- Three of these cross a vehicle's steel frame under its deck. Two of them, 210 mm apart, carry the foot of a robot arm.
- Measured from the beam's middle:
  - sloping legs, 38.1 mm wide, meet the underside at 130 mm each side;
  - lengthwise rails, 25.4 mm wide, lie on top at 330 mm each side;
  - the arm's foot plate lies on top, held by M10 screws at 85 mm each side. These pass down through the beam inside steel sleeves 17.8 mm across.
- Room: the body's skin allows 400 mm each side.
- Worst load from the arm, which swings round: 2.6 kN down or 2.2 kN up at one screw, with little on the other.
- Legs and rails are welded on.
- Need: 300 a year.

At worst one screw brings 2.6 kN down, 45 mm inside a leg. That leg takes 2.2 kN of it, which bends the beam with 97 N m. I use S235 rectangular tube, 38.1 × 63.5 × 2 mm, standing on edge. Less the sleeve holes, its section modulus is 4.3 cm³, which gives 23 MPa. The depth is there for stiffness under the arm.

The 38.1 mm width matches the legs, so their sides line up for welding. At 710 mm long, the beam runs 12 mm past each rail and leaves a ledge for the weld.

An M10 screw tightened on a hollow tube would pull its 2 mm walls together. So the two holes are 18 mm, right through, and take sleeves that carry the clamping force.

All three beams are sawn and drilled alike. The one that carries no arm has two unused holes, which is simpler than keeping a second part.

The model, in FreeCAD:

```python
"""Deck beam."""

import math
import FreeCAD as App
import Part
from FreeCAD import Vector


def sin(degrees):
    return math.sin(math.radians(degrees))


def cos(degrees):
    return math.cos(math.radians(degrees))


def ring(d, count, start=0):
    """Points on a bolt circle."""
    return [(d / 2 * cos(start + 360 * k / count), d / 2 * sin(start + 360 * k / count)) for k in range(count)]


BEAM_W = 38.1
BEAM_H = 63.5
TUBE_WALL = 2
TUBE_R = 4
PEDESTAL_SCREW_Y = 85
CRUSH_SLEEVE_D = 18
DECK_BEAM_LENGTH = 710


def disc(d, z0, z1, at=((0, 0),)):
    """A round step or bore between two heights."""
    return [Part.makeCylinder(d / 2, abs(z1 - z0), Vector(x, y, min(z0, z1))) for x, y in at]


def bar(w, h, x0, x1, r):
    """A solid bar along x with its long edges rounded."""
    box = Part.makeBox(x1 - x0, w, h, Vector(x0, -w / 2, -h / 2))
    if r:
        box = box.makeFillet(r, [e for e in box.Edges if e.BoundBox.XLength > (x1 - x0) / 2])
    return box


def box_tube(w, h, x0, x1, wall=TUBE_WALL, r=TUBE_R):
    """A length of rectangular tube along x."""
    outer = bar(w, h, x0, x1, r)
    inner = bar(w - 2 * wall, h - 2 * wall, x0, x1, max(r - wall, 0))
    return outer.cut(inner)


beam = box_tube(BEAM_W, BEAM_H, -DECK_BEAM_LENGTH / 2, DECK_BEAM_LENGTH / 2)
for bore in disc(CRUSH_SLEEVE_D, -BEAM_H, BEAM_H, ring(2 * PEDESTAL_SCREW_Y, 2)):
    beam = beam.cut(bore)

result = beam
Part.show(result)
```
